After each closing stroke, a one-way bearing keeps a circuit breaker's charging shaft from turning back. This part holds that bearing on a partition.

- Datum: the shaft's axis on the partition's outer face; y rearward, z up, x away from the sheet.
- The sheet is 3 mm thick. It has a 40 mm hole and, from there to its front edge, a slot 28 mm high, through which the shaft slides in with its bearings on.
- M8 button-head screws (head 14 x 4.4) go through the sheet at (22, -28) and (-22, 28).
- The bearing is 52 mm outside and fills x = 0 to 15. Under torque it presses its outer ring outward.
- A crank sweeps a radius of 39 mm from x = 18 on.
- Torque: two springs of 1,200 N at 23 mm, 55 N m. Radial load: 1,530 x 197/145.5 = 2.1 kN.
- 1,000 pieces a year, indoors.

The partition is slotted open, so it can't hold a bearing itself. A flange screwed on across the slot can, and it comes in together with the shaft.

I mill it from S355 flat bar, which needs no casting tool for 1,000 a year. The seat is fine bored to 51.98 mm. The wall round it is 8 mm, because the one-way bearing spreads its outer ring under load and a thin wall would give. At the ears it is thinner: 2.1 mm beside the counterbores, over the outer 4 mm, and 5.4 mm beside the screw holes below them. The metal outside the screw lies too far out to take much of the pull round the ring. That leaves 11 x 5.4 + 4 x 2.1 = 68 mm² there, against 8 x 15 = 120 mm² in the plain ring, so the seat gives up to 1.8 times as much at the ears. It doesn't yield: sprags wedged at about 3° on a 34 mm race turn 55 N m into 55/0.017/tan 3° = 62 kN outward, which pulls the ring with 62/(2 x 3.14) = 9.8 kN. In 68 mm² that is 144 MPa, and S355 bears 355. The seat runs through the full 15 mm and has no lip: the sheet round the 40 mm hole stops the ring on that side.

Two ears reach the screws, 71.2 mm apart, one above the slot and one below. Each screw takes 55/0.0712 = 770 N from the torque.

The heads sit in counterbores 15 mm wide and 4 mm deep. They end 15.4 mm from the sheet, 2.6 mm short of the crank. On the plain face they would reach 19.4 mm, and the crank would hit them.

CAD program (build123d, mm):

```python
"""Backstop flange. z runs along the shaft, from 0 on the sheet's outer face away from the sheet; x runs through both screws."""

from math import acos, atan2, cos, degrees, dist, hypot, radians, sin
from build123d import *

FLANGE_SCREWS = [(22, -28), (-22, 28)]
BACKSTOP_W = 15
BACKSTOP_SEAT = 51.98
BACKSTOP_FLANGE_W = 68
BACKSTOP_EAR_T = 11
CUT = Mode.SUBTRACT
WAYS = {"x": (1, 0, 0), "y": (0, 1, 0), "z": (0, 0, 1), "-x": (-1, 0, 0), "-y": (0, -1, 0), "-z": (0, 0, -1)}
ORIGIN = (0, 0)


def polar(centre, radius, angle):
    return centre[0] + radius * cos(radians(angle)), centre[1] + radius * sin(radians(angle))


def heading(start, end):
    return degrees(atan2(end[1] - start[1], end[0] - start[0]))


def across(axis, at=0):
    """The sketch plane across an axis. Its coordinates are (y, z), (x, z) or (x, y)."""
    return {"x": Plane.YZ.offset(at), "y": Plane.XZ.offset(-at), "z": Plane.XY.offset(at)}[axis]


def outline(corners):
    """A polygon. A third number rounds its corner."""
    with BuildSketch() as sketch:
        ordered = corners if sum(a[0] * b[1] - a[1] * b[0] for a, b in zip(corners, [*corners[1:], corners[0]])) > 0 else corners[::-1]
        Polygon(*[corner[:2] for corner in ordered], align=None)
        for u, v, *radius in corners:
            if radius and radius[0]:
                fillet(sketch.vertices().sort_by_distance((u, v, 0))[0], radius[0])
    return sketch.sketch


def wrapped(*circles):
    """The outline round circles (centre, radius), given anticlockwise."""
    normals = [heading(a, b) - degrees(acos((r - s) / dist(a, b))) for (a, r), (b, s) in zip(circles, [*circles[1:], circles[0]])]
    with BuildSketch() as sketch:
        with BuildLine():
            for k, (centre, radius) in enumerate(circles):
                arrive, leave = normals[k - 1], normals[k]
                ThreePointArc(*[polar(centre, radius, a) for a in (arrive, arrive + (leave - arrive) % 360 / 2, leave)])
                Line(polar(centre, radius, leave), polar(*circles[(k + 1) % len(circles)], leave))
        make_face()
    return sketch.sketch


def pad(axis, section, start, end, mode=Mode.ADD):
    """Extrudes a sketch, or the polygon of a list of corners, along an axis."""
    sketch = outline(section) if isinstance(section, list) else section
    extrude(across(axis, min(start, end)) * sketch, abs(end - start), dir=WAYS[axis], mode=mode)


def boss(axis, diameter, start, end, centres=(ORIGIN,), mode=Mode.ADD):
    with BuildSketch() as circles:
        with Locations(*centres):
            Circle(diameter / 2)
    pad(axis, circles.sketch, start, end, mode)


def drill(axis, diameter, start, end, centres=(ORIGIN,)):
    boss(axis, diameter, start, end, centres, CUT)


FLANGE_EARS = [(side * hypot(*FLANGE_SCREWS[0]), 0) for side in (-1, 1)]

with BuildPart() as flange:
    pad("z", wrapped(*[circle for ear in FLANGE_EARS for circle in ((ear, 10), (ORIGIN, BACKSTOP_FLANGE_W / 2))]), 0, BACKSTOP_W)
    drill("z", BACKSTOP_SEAT, 0, BACKSTOP_W)
    drill("z", 8.5, 0, BACKSTOP_W, FLANGE_EARS)
    drill("z", 15, BACKSTOP_EAR_T, BACKSTOP_W, FLANGE_EARS)

result = flange.part
```
